This arm carries a toy mouse round under a cat toy's deck and lifts it through openings. Seen from its hinge (x outward, z up), it turns on a 2 mm steel pin in a fork 10.4 mm wide, from 24° below level to a stop at 2° above, where the hub offers a ledge at z -3 behind the hinge. It rests on a greased ABS track 2 mm wide at x 35, whose top is at z -9.9 when the arm is level, and it must slide there at every tilt. Lowered, it must clear the floor's ribs, whose tops are at z -37.2. The mouse's socket, 2.6 × 10.1 mm, is at x 86, from z 27.5 to 41.5, with a 0.7 mm hook on its outer side at z 32; the way up is a 5 mm slot in the deck between z 18 and 22. A spring leg presses down at z -3, 8 mm out. A paw may push the mouse down with 30 N, up to 20 mm to either side along the slot. 50,000 a year.

Pin, track and hook all rub or snap, so the arm is one acetal moulding. It is parted along its web, which lets the hinge's bore lie along the pull.

The web is 3.8 mm thick and deepest over the track: 30 × 51 / (3.8 × 10.4² / 6) = 22 MPa under the paw. Beyond that it sweeps up, to stay off the floor when lowered. A push 20 mm off the stem twists the tip, 7.1 mm deep there, to about 25 MPa in shear, or 43 MPa equivalent, against a yield of 65. Sharp inside corners where the web meets the stem could raise that by half or more, up to the yield. So they have a radius of 1 mm, down both sides and across the top. Reckoned as the step of a round bar of the same area, that keeps the rise to about a third, or 57 MPa.

A round keel of 1.9 mm radius runs from x 31 to 47, since the contact moves outward from x 35 to about 43 as the arm drops.

The stem is a blade, 2.5 mm thick across the slot, leaving 1.25 mm each side, and 10 mm along it, which stops the mouse from turning. A barb 0.2 mm above the hook holds the mouse. A 10.2 mm sleeve steadies the hinge, a heel meets the hub's ledge at 2°, and a small shelf takes the spring.

The model, in CadQuery:

```python
"""Arm. Built about its hinge, level."""

import math
import cadquery as cq


def tan(degrees):
    return math.tan(math.radians(degrees))


THIN_WALL = 1.5
DRAFT = 0.6  # posts, bosses and tall ribs
FINE = 0.1  # play in the bores of gears, hub and arm, which are moulded on ground pins and greased
PATH_R = 101
HINGE_R, HINGE_Z = 15, 42
PIN_D = 2
SLEEVE_D, SLEEVE_L = 4.4, 10.2
ARM_L = PATH_R - HINGE_R
WEB = 3.8
WEB_TOP, WEB_ROOT = 2.4, -4.5
TIP_FROM, TIP_UNDER, TIP_TOP = 64, 1, 8.5  # the tip is swept up, and clears the floor on the cam's low dwell
LEDGE_TOP, SPRING_LEDGE, SPRING_LEDGE_W = -3, (4.5, 9), 7
HEEL = 6
LIFT_UP = 2
STEM, STEM_W = 2.5, 10
STEM_ROOT_R = 1  # inside corners between web and stem, where a paw's push twists the arm most
KEEL_R, KEEL_Z, KEEL_SPAN = WEB / 2, -8, (31, 47)
BELLY_Z = 67.5
CORE_SOCKET_Z = (2, 16)  # mouth and floor
CATCH_Z = 6.5
BARB, BARB_W, BARB_LEAD, BARB_LAND = 0.7, 4, 30, 0.4
CATCH_ROOM = 0.2  # between hook and barb, with the stem's end on the socket's floor


inner, outer, belly = ARM_L - STEM / 2, ARM_L + STEM / 2, BELLY_Z - HINGE_Z
heel = (LEDGE_TOP + HEEL * math.sin(math.radians(LIFT_UP))) / math.cos(math.radians(LIFT_UP))

# Stem, a blade that runs on into the mouse's socket, drafted to both sides
top = belly + CORE_SOCKET_Z[1]
stem = (
    cq.Workplane("XZ")
    .polyline([(inner, TIP_UNDER), (outer, TIP_UNDER), (outer, top - 0.5), (outer - 0.5, top),
               (inner + 0.5, top), (inner, top - 0.5)])
    .close()
    .extrude(STEM_W / 2, both=True, taper=DRAFT)
)

# Half of the mouse's catch: a square ledge with its ramp above
z = belly + CATCH_Z + CATCH_ROOM
land, ramp = z + BARB_LAND, z + BARB_LAND + BARB / tan(BARB_LEAD)
barb = (
    cq.Workplane("XZ", origin=(0, BARB_W / 2, 0))
    .polyline([(outer - 0.5, z), (outer + BARB, z), (outer + BARB, land), (outer, ramp), (outer - 0.5, ramp)])
    .close()
    .extrude(BARB_W)
)

# Web, deepest over the cam, with the heel that limits the lift. Its end is rounded into the stem, in side view and in plan
web = (
    cq.Workplane("XZ", origin=(0, STEM_W / 2, 0))
    .polyline([(-HEEL, heel), (-2, heel), (2, WEB_ROOT), (KEEL_SPAN[0] - 2, KEEL_Z), (TIP_FROM - 2, KEEL_Z),
               (ARM_L, TIP_UNDER + 0.1), (ARM_L, TIP_TOP), (TIP_FROM, WEB_TOP), (-2, WEB_TOP), (-HEEL, 0)])
    .close()
    .extrude(STEM_W)
    .edges("|Y")
    .edges(cq.selectors.BoxSelector((TIP_FROM - 3, -1, KEEL_Z - 1), (TIP_FROM + 3, 1, WEB_TOP + 1)))
    .fillet(20)
    .union(cq.Workplane(origin=(ARM_L, 0, TIP_TOP)).box(STEM - 0.1, STEM_W, 4 * STEM_ROOT_R))
    .edges("|Y")
    .edges(cq.selectors.BoxSelector((inner - 0.1, -1, TIP_UNDER), (inner + 0.1, 1, TIP_TOP)))
    .fillet(STEM_ROOT_R)
)
plan = (
    cq.Workplane()
    .box(2 * ARM_L, WEB, 2 * HINGE_Z)
    .union(cq.Workplane(origin=(ARM_L, 0, 0)).box(STEM - 0.1, WEB + 3 * STEM_ROOT_R, 2 * HINGE_Z))
    .edges("|Z")
    .edges(cq.selectors.BoxSelector((inner - 0.1, -WEB / 2 - 0.1, -1), (inner + 0.1, WEB / 2 + 0.1, 1)))
    .fillet(STEM_ROOT_R)
)
web = web.intersect(plan)

# Round keel that rides on the cam
keel = (
    cq.Workplane("YZ", origin=(KEEL_SPAN[0], 0, KEEL_Z))
    .circle(KEEL_R)
    .extrude(KEEL_SPAN[1] - KEEL_SPAN[0])
)

# Ledge for the spring's leg
ledge = (
    cq.Workplane(origin=(SPRING_LEDGE[0], 0, LEDGE_TOP - THIN_WALL))
    .box(SPRING_LEDGE[1] - SPRING_LEDGE[0], SPRING_LEDGE_W, THIN_WALL, centered=(False, True, False))
)

# Sleeve on the hinge pin
end = SLEEVE_L / 2
sleeve = (
    cq.Workplane("XY")
    .polyline([(0, -end), (SLEEVE_D / 2, -end), (SLEEVE_D / 2 + end * tan(DRAFT), 0), (SLEEVE_D / 2, end), (0, end)])
    .close()
    .revolve(360, (0, 0), (0, 1))
)
bore_r, lead = (PIN_D + FINE) / 2, 0.2
bore = (
    cq.Workplane("XY")
    .polyline([(0, -end), (bore_r + lead, -end), (bore_r, lead - end), (bore_r, end - lead), (bore_r + lead, end), (0, end)])
    .close()
    .revolve(360, (0, 0), (0, 1))
)

result = stem.union(barb).union(web).union(keel).union(ledge).union(sleeve).cut(bore)
```
